This is the spring of a prosthetic foot's shock absorber, for both push and twist, and it seals the gap it stands in. Datum: lower seat, on the bore's axis.
- Lower seat: recess 54 mm across, 2 mm deep, with 20 pockets on 24.75 mm radius. A neck of 31 mm rises 12 mm inside.
- Upper seat: 24 mm above, facing down; recess 48 mm across, 2 mm deep, with 20 pockets on 21.65 mm radius.
- Every pocket is 3.7 mm wide, 2.5 mm deep and round-ended, 4° between its end centres, with a lead-in of 0.3 mm all round. At rest the upper pockets stand in line with the lower ones.
- The edges of both recesses are rounded to 1 mm.
- The upper seat sinks 8 mm in use and turns 9° either way.
- Wanted: 600 N at rest, about 3,000 N at 8 mm, 22 N m at 9°.
- Rain, sweat, grit. 2,000 a year, from a two-part mould.

One elastomer wall can do all three jobs if it is stiff in twist and gives way in compression. The ring is therefore a bowed tube in polyurethane of 90 Shore A. Its wall is about 4 mm thick at the foot and 8 at the belly, which is 61 mm across, so it folds outward under load and stays clear of the neck. The force and twist rates are estimates to be tested.

It is moulded 25 mm high for a 24 mm room. That 1 mm gives the preload, but alone it doesn't seal the faces. With its lead-in a pocket is 4.3 mm wide, and the faces are only 3.9 mm wide below and 4.0 above, so water could creep in past every lug. Each recess therefore gets an unbroken 1.5 mm bead of neutral-cure silicone, over the pockets, just before the ring goes in. Over each pocket lie at least 5.2 mm × 1.77 mm² = 9.2 mm³ of it, and the lug leaves at most 6.4 mm³ free, so it fills the pocket up to the face. The bead cures under the preload, before the unit is first loaded. A new ring needs clean seats and new beads.

Twenty lugs on each face carry the torque. On the upper, smaller circle, 22 N m makes 22,000 / 20 / 21.65 = 51 N per lug, or 6 MPa on 3.6 × 2.4 mm, less what friction takes. They are tapered 3° to find their pockets.

The bore narrows all the way up, so one core draws out downward. A small boss and two notches mark the outside.

The part in build123d (millimetres):

```python
"""Ring. The datum, on the lower seat, lies at z = 83, and z points to the upper seat. A bead of silicone in each recess seals it."""

from build123d import *

FLANGE_TOP = 85
CAP_UNDER = 105
CAP_CEILING = 107
RING_OUTSIDE = [(27.2, FLANGE_TOP), (29.7, 92.6), (30.5, 93.4), (30.7, 94.6), (30.4, 95.9), (29.5, 96.8), (26, CAP_UNDER)]
RING_SEAT, FLANGE_RECESS_R, CAP_RECESS_R, RECESS_EDGE_R = 83, 27, 24, 1  # its recesses, whose edges are rounded where it bulges over them
RING_PRELOAD = 1  # it is this much higher than its room, which is more than it sets in use
RING_FOOT_R, RING_KNEE, RING_HEAD_R = 22.9, (22.7, 97), 19.8  # its bore narrows upward all the way, so that the core draws
LUGS, LUG_W, LUG_H, LUG_SPAN, LUG_TAPER, LUG_PLAY = 20, 3.6, 2.5, 4, 3, 0.1  # on each face; they match the pockets at every quarter turn
LOWER_LUG_R, UPPER_LUG_R = 24.75, 21.65
RING_BOSS_D, RING_BOSS_AT = 6, 25
RING_NOTCHES = [(180, 6, 3.6), (256, 2.4, 2)]  # angle, width, height
RING_NOTCH_R = 26.6
HANGING = (Align.CENTER, Align.CENTER, Align.MAX)


def rounded(corners):
    """A face inside corners (x, y, radius)."""
    with BuildSketch() as face:
        Polygon(*[c[:2] for c in corners], align=None)
        for x, y, radius in corners:
            if radius:
                fillet(face.vertices().sort_by_distance((x, y))[0], radius)
    return face.sketch.face()


def lug_ring(radius, width):
    """The lugs of one face of the ring."""
    with BuildSketch() as lugs:
        for k in range(LUGS):
            SlotArc(Edge.make_circle(radius, start_angle=-LUG_SPAN / 2, end_angle=LUG_SPAN / 2).rotate(Axis.Z, (k + 0.5) * 360 / LUGS), width)
    return lugs.sketch


foot, top = RING_SEAT - RING_PRELOAD / 2, CAP_CEILING + RING_PRELOAD / 2
foot_r, head_r = FLANGE_RECESS_R - LUG_PLAY, CAP_RECESS_R - LUG_PLAY
with BuildPart() as ring:
    with BuildSketch(Plane.XZ):
        Polygon((0, foot), (foot_r - LUG_PLAY, foot), (foot_r, FLANGE_TOP - RECESS_EDGE_R), *RING_OUTSIDE, (head_r + RECESS_EDGE_R, CAP_UNDER),
                (head_r, CAP_UNDER + RECESS_EDGE_R), (head_r - LUG_PLAY, top), (0, top), align=None)
    revolve(axis=Axis.Z)
    with Locations((-RING_BOSS_AT, 0, CAP_UNDER)):  # blind boss at the rear
        Cone(RING_BOSS_D / 2 + 0.2, RING_BOSS_D / 2, 6, align=HANGING)
    with BuildSketch(Plane.XZ):
        add(rounded([(0, foot, 0), (RING_FOOT_R, foot, 0), (*RING_KNEE, 10), (RING_HEAD_R + LUG_PLAY, CAP_UNDER, 4), (RING_HEAD_R, top, 0), (0, top, 0)]))
    revolve(axis=Axis.Z, mode=Mode.SUBTRACT)
    extrude(Pos(0, 0, foot) * Rot(180, 0, 0) * lug_ring(LOWER_LUG_R, LUG_W), LUG_H - LUG_PLAY, taper=LUG_TAPER)
    extrude(Pos(0, 0, top) * lug_ring(UPPER_LUG_R, LUG_W), LUG_H - LUG_PLAY, taper=LUG_TAPER)
    for angle, width, height in RING_NOTCHES:  # notches in its lower rim
        with BuildSketch(Plane(Rot(0, 0, angle) * Plane.YZ.offset(RING_NOTCH_R).location)) as notch:
            with Locations((0, foot)):
                Trapezoid(width + 0.8, FLANGE_TOP + height - foot, 80, align=(Align.CENTER, Align.MIN))
            fillet(notch.vertices().group_by(Axis.Y)[-1], width / 5)
        extrude(amount=6, mode=Mode.SUBTRACT)

result = ring.part
```
